- Needed: 20 a year, for a small laboratory gripper used indoors.
- The part sits between a gel-soft stem and a hard split clamp. It holds the stem in place without letting the clamp cut it. It seals nothing.
- Datum: the underside of the stem's flare, measured downward along the stem.
- Stem: 3.8 mm across, with a 0.2 mm fillet under the flare.
- Flare: 5.4 mm across, tapering to 3.7 mm at its top. The part must go on over it.
- Clamp: two halves that close sideways to a 4.6 mm bore, from 0.1 to 3.5 mm below the datum.
- The bore has two grooves, 5.3 mm across and 0.7 mm wide, centred 0.9 and 2.1 mm below the datum.
- Load: up to 3.6 N, pulling the stem down through the clamp.

The part has to stretch from 3.8 to 5.4 mm, or 42%, to pass the flare, so it is an elastic ring. It is moulded in silicone round a core pin, and the mould parts through the axis to free the ribs.

The outside is 4.8 mm, so the clamp squeezes it by 0.2 mm on diameter. Rubber moves rather than shrinks: the plain lengths give up about 2.2 mm³ (π/4 × (4.8² − 4.6²) × 1.5 mm). Two ribs, 5.2 mm across and 0.5 mm wide, leave 2.4 mm³ free in the grooves to take it. The ribs also carry the pull into the clamp.

At 3 mm long, the ring reaches past both grooves. Its top stands 0.1 mm out of the bore, so the flare lands on rubber before it meets the hard edge. The bore's upper edge is rounded 0.2 mm to match the fillet under the flare.

CAD program (build123d, mm):

```python
"""Rubber ring. Its lower end is at z = 0 and Z points up the stem; the flare's underside, the datum, is at z = 3."""

from build123d import *

WALL = 0.6
FLARE_R = 0.2
TUBE_PLAY = 0.1
TUBE_D = 2.5
STEM_BORE = TUBE_D + TUBE_PLAY
STEM_D = STEM_BORE + 2 * WALL
RING_D, RING_L = 4.8, 3
RIB_D, RIB_W, RIB_PITCH = 5.2, 0.5, 1.2
RIB_HEIGHTS = [(RING_L + way * RIB_PITCH) / 2 for way in (-1, 1)]
LEAD_IN = 0.15
UP = (Align.CENTER, Align.CENTER, Align.MIN)

with BuildPart() as ring:
    Cylinder(RING_D / 2, RING_L, align=UP)
    with Locations(*((0, 0, h) for h in RIB_HEIGHTS)):
        Cylinder(RIB_D / 2, RIB_W)
    chamfer(ring.edges().filter_by(GeomType.CIRCLE).sort_by(Axis.Z)[0], LEAD_IN)
    Hole(STEM_D / 2)
    fillet(ring.edges(Select.LAST).filter_by(GeomType.CIRCLE).sort_by(Axis.Z)[-1], FLARE_R)

result = ring.part
```
